The formed front cover of a driverless truck is locked on each side by one M8 screw, and a bracket on the body has to receive it. Taking the screw's axis as datum, the cover's inner face lies 11 mm further inward than the inner face of the body's steel side plate, and that plate's front edge ends 45 mm behind the axis. People lean on the cover with up to 300 N in any direction; 300 brackets are needed a year, and the screw will be undone at every service.

The screw sits in front of the side plate and deeper inside, so the bracket must reach forward and step inward. I cut that step as a profile from 20 mm S355 plate by laser, which needs no folding.

- A flat 40 mm long lies against the side plate for welding and stops 10 mm short of its edge.
- The profile then slopes inward by 11 mm to the cover's seat, which runs 14 mm past the axis.
- The arm is 20 mm deep and tapped M8 right through, a long thread for a screw that is often undone.

With 300 N at the screw, 55 mm from the weld, the arm sees 300 x 55 / 1,333 = 12 MPa. The thickness serves the thread, leaving 6 mm of steel on each side of it.

The model, in build123d:

```python
"""Lock lug."""

from build123d import *

Y = Vector(0, 1, 0)
HALF = 400
PANEL_T, SIDE_T = 3, 8
SIDE_Y = HALF - PANEL_T - SIDE_T
FRONT_T = 3
LOCK_Y = 381
LOCK_LUG_T = 20


def holes(d, places, along, depth):
    """Straight holes from their mouths."""
    add([Solid.make_cylinder(d / 2, depth, Plane(at, z_dir=along)) for at in places], mode=Mode.SUBTRACT)


def outline(corners):
    """A face through corners (x, y) or (x, y, radius)."""
    face = Face(Wire.make_polygon([c[:2] for c in corners]))
    for c in corners:
        if len(c) > 2 and c[2]:
            face = face.fillet_2d(c[2], [face.vertices().sort_by_distance((*c[:2], 0))[0]])
    return face if face.normal_at().Z > 0 else -face


seat = -FRONT_T
with BuildPart() as lug:
    with BuildSketch(Plane.XY.offset(-LOCK_LUG_T / 2)):
        add(outline([(-95, SIDE_Y - LOCK_Y), (-55, SIDE_Y - LOCK_Y), (-36, seat, 10), (14, seat), (14, seat - 20, 4), (-95, seat - 20, 4)]))
    extrude(amount=LOCK_LUG_T)
    holes(8, [(0, seat, 0)], -Y, 20)

result = lug.part
```
